Body of an air-opened needle valve for reactive hot melt at 195 °C. Glue and air both reach 6 bar and must never meet.

Datum: middle of the underside.

- Behind: heated block, 35 wide, with a 4.2 glue port at height 20 and M4 threads at ±11.5, height 14. It holds the port's seal.
- Below: seat with a spigot 8.45 x 3, an O-ring 13 across of 1.5 cord, and M3 screws on a 17 square.
- Inside, from above: a seal carrier, 9.96 across from height 25 to 44, M12 x 1 at its top, O-ring 9 across under it. It vents leakage forward at height 34. The 3 mm needle runs through it.
- Piston: 21.9 across, from height 48 to 55, rising 1.
- Cover on top at height 64: 35 x 32, M3 screws at ±13, ±11.5.
- Air: M5 elbow on the left.

300 a year.

One block has to line up piston, seals and seat. It is milled from stainless 303, which cuts freely and stands cleaning when glue has set on it. The price is poor heat conduction, so the outlet runs cooler than the block behind.

The body is 35 x 32 x 64 mm, matching its neighbours. The 22 mm cylinder and the 10 mm carrier seat are bored from above in one set-up, so the needle's guide and piston share an axis. Below its lead-in the cylinder has 5 mm of wall at front and back.

A 5.2 mm chamber below leaves room for glue round the needle and meets the rear port at height 20. The front vent at height 34 opens between the two seals: a leak from either side shows there and goes no further. Air enters at height 35 and rises through a 2.8 mm hole beside the carrier, under the piston. The two mounting screws pass right through, with sunk heads.

CAD program (build123d, mm):

```python
"""Valve body."""

from build123d import *

def grid(us, vs):
    return [(u, v) for u in us for v in vs]


def pair(half, middle=0):
    return (middle - half, middle + half)


PITCH = {3: 0.5, 4: 0.7, 5: 0.8, 6: 1, 8: 1.25, 10: 1, 12: 1, 9.525: 25.4 / 24, 13.157: 25.4 / 19}
CLEARANCE = {3: 3.4, 4: 4.5, 5: 5.5, 6: 6.6, 8: 9}  # ISO 273 medium
COUNTERBORE = {3: 6.2, 4: 7.6, 5: 9.5}
SEAL_DEPTH = 1.2
GLUE_D = 4.2
VALVE_W = 35
VALVE_D = 32
VALVE_H = 64
PORT_Z = 20
PORT_SEAL_D = 9
VALVE_SCREWS, VENT_Z, AIR_Z = grid(pair(11.5), [14]), 34, 35
CYLINDER_D, CYLINDER_Z, CARRIER_D, CARRIER_Z, CHAMBER_D = 22, 44, 10, 25, 5.2
VALVE_LID_SCREWS = grid(pair(13), pair(11.5))
SEAT_SPIGOT = (8.5, 3)
SEAT_SCREWS = grid(pair(8.5), pair(8.5))
SEAT_SEAL_D = 13
CARRIER_THREAD = (12, 4.5)
WAYS = {"+X": (1, 0, 0), "-X": (-1, 0, 0), "+Y": (0, 1, 0), "-Y": (0, -1, 0), "+Z": (0, 0, 1), "-Z": (0, 0, -1)}


def on(face, level, points=((0, 0),), frame=Location()):
    """Places on a face, each with its z pointing out of it; points give the other two of x, y, z."""
    k = "XYZ".index(face[1])
    return [frame * Location(Plane((*p[:k], level, *p[k:]), x_dir=(0, 1, 0) if k == 0 else (1, 0, 0), z_dir=WAYS[face])) for p in points]


def at(face, level, point=(0, 0), frame=Location()):
    return on(face, level, [point], frame)[0]


CUT = Mode.SUBTRACT
SINKING = (Align.CENTER, Align.CENTER, Align.MAX)


def slab(xs, ys, zs, radius=0, mode=Mode.ADD):
    """A block between these limits, with its upright edges rounded."""
    with BuildSketch(Plane.XY.offset(min(zs))) as outline:
        with Locations((sum(xs) / 2, sum(ys) / 2)):
            Rectangle(abs(xs[1] - xs[0]), abs(ys[1] - ys[0]))
        if radius:
            fillet(outline.vertices(), radius)
    extrude(outline.sketch, abs(zs[1] - zs[0]), dir=(0, 0, 1), mode=mode)


def turned(profile, mode=Mode.ADD):
    """A profile of (diameter, z), revolved about z."""
    with BuildSketch(Plane.XZ) as half:
        Polygon(*[(d / 2, z) for d, z in profile], align=None)
    revolve(half.sketch, Axis.Z, mode=mode)


def drilled(places, d, depth):
    with Locations(*places):
        Cylinder(d / 2, depth, align=SINKING, mode=CUT)


def tapped(places, m, depth, blind=False):
    drilled(places, m, depth)
    if blind:
        drilled(places, round(m - PITCH[m], 1), depth + 2 * PITCH[m])


def counterbored(places, m, depth, sink):
    drilled(places, CLEARANCE[m], depth)
    drilled(places, COUNTERBORE[m], sink)


top, bottom = on("+Z", VALVE_H), on("-Z", 0)
with BuildPart() as body:
    slab(pair(VALVE_W / 2), pair(VALVE_D / 2), (0, VALVE_H))
    turned([(0, CYLINDER_Z), (CYLINDER_D, CYLINDER_Z), (CYLINDER_D, VALVE_H - 0.8), (CYLINDER_D + 1.6, VALVE_H), (0, VALVE_H)], CUT)
    drilled(top, CARRIER_D, VALVE_H - CARRIER_Z)
    drilled(on("+Z", CARRIER_Z), PORT_SEAL_D, SEAL_DEPTH)
    tapped(on("+Z", CYLINDER_Z), CARRIER_THREAD[0], CARRIER_THREAD[1] + 0.7, blind=True)
    drilled(bottom, CHAMBER_D, CARRIER_Z)
    drilled(bottom, SEAT_SPIGOT[0], SEAT_SPIGOT[1] + 0.3)
    drilled(bottom, SEAT_SEAL_D, SEAL_DEPTH)
    drilled(on("+Y", VALVE_D / 2, [(0, PORT_Z)]), GLUE_D, VALVE_D / 2)
    drilled(on("-Y", -VALVE_D / 2, [(0, VENT_Z)]), 4.2, VALVE_D / 2)
    with Locations(at("-Y", -VALVE_D / 2, (0, VENT_Z))):
        Cone(1, 4, 3, align=SINKING, mode=CUT)
    drilled(on("-X", -VALVE_W / 2, [(0, AIR_Z)]), 4.2, 10)
    tapped(on("-X", -VALVE_W / 2, [(0, AIR_Z)]), 5, 6.5)
    drilled(on("+Z", CYLINDER_Z, [(-8.7, 0)]), 2.8, CYLINDER_Z - AIR_Z)
    counterbored(on("-Y", -VALVE_D / 2, VALVE_SCREWS), 4, VALVE_D, 4)
    tapped(on("+Z", VALVE_H, VALVE_LID_SCREWS) + on("-Z", 0, SEAT_SCREWS), 3, 6, blind=True)

result = body.part
```
